The cabin of an abrasive waterjet needs a wet floor that drains into a sump behind it. Widths are from the jet's centreline, positive to the right. Depths run forward from the glass's rear face, measured along the floor.

- Five ribs, which stand loose on the frame, carry the floor, spaced evenly from -450 to +865. They slope it down to the rear at 6 degrees, and reach from 873 to 260 forward.
- The cabin's inner sides are at -618 and +1,032.
- A column's face is 980 forward. Two lugs on it reach in to 900 forward, 91 above the floor's underside.
- The sump's front wall is 94 forward. The sump reaches 640 to each side. On the right a machine bed stands, which must stay dry; its front is 99 forward and begins at +621.
- Water, garnet and glass offcuts up to 20 kg land on it.
- It must lift out for cleaning.

One per machine, 15 a year.

Garnet and water call for stainless: 304 sheet, 3.04 mm thick, laser-cut and folded. The pan is 1,644 x 811 mm, which leaves about 3 mm at each side wall. A separate front strip carries the floor on to 8 mm from the column, with about 7 mm at each side wall. The ribs are welded under the pan, to lift out with it.

In one piece the floor would not lift out: the column's lugs would reach 72 mm over its front edge, 66 mm above the lips, and the bed leaves no room to slide it back. So the pan ends 885 mm forward, 15 mm short of the lugs, and the front strip carries on to 972. It laps 30 mm over the pan, inside the pan's side lips, and is held by six M6 screws with sealing washers, in nuts welded under the pan. With the screws out, the strip slides back from under the lugs and lifts off, and then the pan's front tips up past them. Pan and ribs weigh about 38 kg, so two people lift them; the strip weighs 5.5 kg. It is a piece of its own, still to be drawn: 1,636 x 117 mm of the same sheet, with lips 25 mm high in front and at both sides, and six 6.6 mm holes 300 mm apart, 15 mm from its rear edge, to match the pan's.

Lips 25 mm high close the front and both sides. The rear edge is open from -615 to +612 and ends 74 mm forward, 20 mm past the sump's front wall, so it drips inside. Further right the sump ends. There the floor stops 110 mm forward at a 25 mm dam, and water runs along it to the open edge. Past the dam's end, the first 23 mm of the floor's side at +612 lie in front of the sump, so without a lip water would spill there beside the bed. A strip 43 mm long and 25 mm high is therefore welded along that side, to the rear edge. The dam's end butts against it and is welded to it too. The strip stays 6 mm clear of the bed.

Between ribs 329 mm apart, a 20 kg offcut at rest on a 300 mm wide strip gives about 35 MPa. At the front strip's edge, 87 mm past the pan, it gives 37 MPa, and pulls 196 N x 87 mm / 15 mm = 1,140 N on the screws, which one M6 alone can bear. The rear edge is worse, 186 mm past the ribs' ends: 196 N x 186 mm / 462 mm3 = 79 MPa, against a yield of about 210 MPa. A falling offcut exceeds that: a drop of only 100 mm multiplies the load about nine times, so the sheet will dent. Look for dents that hold water at each cleaning, and beat them out.

The folds stop 7 mm short of the corners. The gaps at the front strip's two corners and at the dam's right end can leak, so they need sealing.

The model, in build123d, has the pan alone, with the welded strip beside its dam and the holes for the front strip's screws:

```python
"""Floor pan. The cabin's wet floor. A dam in front of the right bed leads its water to the open edge over the sump.
A separate strip carries the floor on under the column's lugs, and comes off first.

y runs backward from the glass's rear face, so depths forward are negative; z runs up from the floor's underside, square to it.
"""

from build123d import *

T2 = 1.9
T3 = 3.04
PAN_X = (-615, 1029)
PAN_N = (-885, -74)  # in front it stops short of the column's lugs, and so tips up past them
PAN_LIP = 25
PAN_DAM = (612, -110)
STRIP_SCREWS = [(x, -870, 0) for x in (-543, -243, 57, 357, 657, 957)]  # M6, between the ribs, in nuts welded under the pan
SCREW_HOLE = 6.6
RIGHT = (1, 0, 0)
REAR = (0, 1, 0)


def size(span):
    return span[1] - span[0]


def outline(corners, radius=0):
    with BuildSketch() as sketch:
        with BuildLine():
            turn = sum(a[0] * b[1] - a[1] * b[0] for a, b in zip(corners, [*corners[1:], corners[0]]))
            Polyline(*(corners if turn > 0 else corners[::-1]), close=True)
        make_face()
        if radius:
            fillet(sketch.vertices(), radius)
    return sketch.sketch


def folded(line, t=T2, r=None):
    """The section of a sheet that is folded along line, with the metal on its left; the inside radius r is t, unless given."""
    r = r or t
    ways = [(Vector(b) - Vector(a)).normalized() for a, b in zip(line, line[1:])]
    lefts = [Vector(-w.Y, w.X) for w in ways]
    mitres = [lefts[0], *((a + b) / (1 + a.dot(b)) for a, b in zip(lefts, lefts[1:])), lefts[-1]]
    skin = [Vector(p) + m * t for p, m in zip(line, mitres)]
    with BuildSketch() as sketch:
        add(outline([*line, *((p.X, p.Y) for p in skin[::-1])]))
        for corner, other, a, b in zip(line[1:], skin[1:], ways, ways[1:]):
            for point, radius in zip((corner, other), (r + t, r) if a.cross(b).Z > 0 else (r, r + t)):
                fillet(sketch.vertices().sort_by_distance(Vector(point))[0], radius)
    return sketch.sketch


def along_x(section, span):
    """Extrudes a section drawn in (y, z)."""
    extrude(Plane.YZ.offset(span[0]) * section, size(span), dir=RIGHT)


def along_y(section, span):
    """Extrudes a section drawn in (x, z)."""
    extrude(Plane.XZ.offset(-span[0]) * section, size(span), dir=REAR)


(left, right), (front, edge), (spout, dam), relief = PAN_X, PAN_N, PAN_DAM, 2 * T3 + 1
with BuildPart() as part:
    along_y(folded([(left, PAN_LIP), (left, 0), (spout, 0)], T3), (front, edge))
    along_y(folded([(spout, 0), (right, 0), (right, PAN_LIP)], T3), (front, dam - relief))
    along_x(folded([(front, 0), (dam, 0), (dam, PAN_LIP)], T3), (spout + T3, right - relief))
    # A strip welded to the floor's side and to the dam's end keeps the water off the bed
    along_y(outline([(spout, 0), (spout + T3, 0), (spout + T3, PAN_LIP), (spout, PAN_LIP)]), (dam - relief, edge))
    with Locations(*STRIP_SCREWS):
        Cylinder(SCREW_HOLE / 2, 4 * T3, mode=Mode.SUBTRACT)

result = part.part
```
